Please design the wheel on which a tracked mower rolls along the inside of its rubber track. There are six on a machine, so 1,800 a year.

The datum is the middle of the track. Two rows of guide lugs stand up from its inner face, 15 mm high, and reach 21 mm to either side. The wheel's axis is 50 mm above that face. The wheel must run on both sides of the lugs and keep the track from wandering off.

It turns on two sealed 6204 bearings (20 × 47 × 14 mm). Their inner rings are clamped on a fixed axle, with the outer faces 80 mm apart. The beam's walls stand 94 mm apart.

One wheel may take 1,570 N. Parked in the sun, it can reach 70 °C, and the bearings must not come loose in it.

The lugs divide the wheel into two rims with a waist between them. The rims are 100 mm in diameter and start 24 mm from the middle, 3 mm outside the lugs, so they carry the track and also steer it. The waist is 54 mm in diameter and clears the lug tips by 8 mm.

Turned from 6061 bar, a wheel weighs about 0.65 kg, a third of a steel one. The catch is heat: aluminium grows away from a steel ring by about 0.026 mm on 47 mm over 50 °C. The seats are therefore bored 0.028 mm under the ring's 47 mm, which leaves a grip of only 0.002 mm at 70 °C. That alone does not hold every bearing: a standard ring may be 0.011 mm under 47 mm, and then it sits 0.009 mm loose in the hot wheel, or more if the seat is bored a little large. The outer rings are therefore pressed in with a high-strength bearing retaining compound, whose bond draws the ring out with the hot seat. Stretching a ring 3 mm thick by 0.009 mm on 47 mm takes 40 N/mm² in the steel, which is 40 × 3 / 23.5 = 5 N/mm² on the bond. The wheel's 1,570 N, all sideways on one seat of 1,800 mm², would add 0.9 N/mm². Such a compound holds some 15 N/mm² in aluminium at 70 °C.

Each seat lies inside a rim, where the metal is thickest. It is 14.2 mm deep for a 14 mm bearing, so the clamped axle sets the bearings' distance and the wheel does not brace them apart. The compound may set only once both inner rings sit against the axle, so that the bond keeps that distance. The bore between is 41 mm, which leaves a 3 mm shoulder. The rims' outer edges have 2 mm chamfers.

CAD program (CadQuery, mm):

```python
"""Road roller."""

import cadquery as cq

ROLLER_R, ROLLER_W, WAIST_R, WAIST_W = 50, 80, 27, 48  # the waist clears the lugs
WHEEL_BEARING = (20, 47, 14, 28.6)  # 6204-2RS: bore, outside, width, inner ring
WHEEL_BORE = 41
WHEEL_GRIP = 0.028  # the outer rings are pressed in with retaining compound, which holds them up to 70 C
WHEEL_FLOAT = 0.2  # behind each bearing, so that the wheel does not brace the clamped pair


def bearing_seats(part):
    _, outside, depth, _ = WHEEL_BEARING
    part = part.faces(">Z").workplane(origin=(0, 0, 0)).hole(WHEEL_BORE)
    for end in (">Z", "<Z"):
        part = (
            part.faces(end)
            .workplane(origin=(0, 0, 0))
            .hole(outside - WHEEL_GRIP, depth + WHEEL_FLOAT)
            .faces(end)
            .edges(cq.selectors.RadiusNthSelector(0))
            .chamfer(1)
        )
    return part


def make_road_roller():
    groove = (
        cq.Workplane("XY", origin=(0, 0, -WAIST_W / 2))
        .circle(ROLLER_R + 1)
        .circle(WAIST_R)
        .extrude(WAIST_W)
    )
    roller = (
        cq.Workplane("XY")
        .cylinder(ROLLER_W, ROLLER_R)
        .faces("<Z or >Z")
        .edges()
        .chamfer(2)
        .cut(groove)
    )
    return bearing_seats(roller)


result = make_road_roller()
```
